A standing plate hangs by its four corner ears on wire ropes, and this part holds a rope's lower end to an ear. Datum: the rope's axis at the ear's top face, with x outward.

The 4 mm rope ends in a ball of 13.94 mm, centred on the datum, with a 6.4 mm stem that runs 55 mm up from it. The ear has a grease pocket under the ball, and M6 threads at x = -5, y = ±15.5. The deck's edge stands at x = -37. Outward, a finger gap at the post leaves room to x = 13.

The rope pulls up with 1.5 kN at worst and swings by 11 degrees all round, constantly. Both its ends are already swaged when it is fitted, and the upper one is in place. Make 40 a year.

The ball turns under load all day, so the seat is phosphor bronze, greased from the pocket below. I turn a disc 56 mm across and 12 mm thick, and mill the rest.

The seat is a half sphere of 14 mm with a 10 mm throat. The ball bears on about 64 mm² round it, so 1.5 kN gives 23 MPa. Above the throat the hole flares at 60 degrees to let the stem swing.

With both rope ends swaged, the fitting has to go on from the side. A 5 mm slit passes the rope above the stem; the fitting then slides down, and neither stem nor ball can leave by the slit.

The rope sits 17 mm off the disc's centre, so the disc reaches only 11 mm outward. Its long heel, cut flat 1 mm from the deck, braces it: the two countersunk M6 screws share 1.5 x 36/31 = 1.74 kN.

The part in FreeCAD (millimetres):

```python
"""Lower fitting. The origin is the disc's centre on the ear's top face; the rope's axis stands at x = 17."""

import math
import FreeCAD as App
import Part
from FreeCAD import Vector

CLEAR = {3: 3.4, 4: 4.5, 5: 5.5, 6: 6.6, 8: 9, 10: 11}  # clearance holes, ISO 273
SINK = {6: 13.44}  # countersinks, ISO 10642
FITTING_OFFSET = 17
SEAT_D, THROAT_D, THROAT_L, FLARE_ANGLE, SLIT_W = 14, 10, 5.2, 60, 5  # ball seat and flared exit; the stem has room to swing 17 degrees
FITTING_D, FITTING_H, FITTING_FLAT = 56, 12, 19  # the flat lies along the deck's edge
FITTING_SCREWS = [(12, -15.5), (12, 15.5)]  # off the rope's line, so that the fitting goes on one way only


def countersunk(shape, top, spots, d, depth):
    sink = SINK[d] / 2  # at 90 degrees the cone is as deep as its radius
    for x, y in spots:
        shape = shape.cut(Part.makeCylinder(CLEAR[d] / 2, depth, Vector(x, y, top - depth)))
        shape = shape.cut(Part.makeCone(0, sink, sink, Vector(x, y, top - sink)))
    return shape


def flare_d(length):
    return THROAT_D + 2 * (length - THROAT_L) * math.tan(math.radians(FLARE_ANGLE / 2))


def rope_way(length):
    """Ball seat at the origin, with the throat and the flared exit above it."""
    seat = Part.makeSphere(SEAT_D / 2)
    throat = Part.makeCylinder(THROAT_D / 2, THROAT_L)
    flare = Part.makeCone(THROAT_D / 2, flare_d(length) / 2, length - THROAT_L, Vector(0, 0, THROAT_L))
    return seat.multiFuse([throat, flare]).removeSplitter()


fitting = Part.makeCylinder(FITTING_D / 2, FITTING_H)
fitting = fitting.cut(Part.makeBox(FITTING_D, FITTING_D, FITTING_H, Vector(-FITTING_FLAT - FITTING_D, -FITTING_D / 2, 0)))
fitting = fitting.cut(rope_way(FITTING_H).translated(Vector(FITTING_OFFSET, 0, 0)))
fitting = fitting.cut(Part.makeBox(FITTING_D, SLIT_W, FITTING_H, Vector(FITTING_OFFSET - FITTING_D, -SLIT_W / 2, 0)))
fitting = countersunk(fitting, FITTING_H, FITTING_SCREWS, 6, FITTING_H)

result = fitting.removeSplitter()
Part.show(result)
```
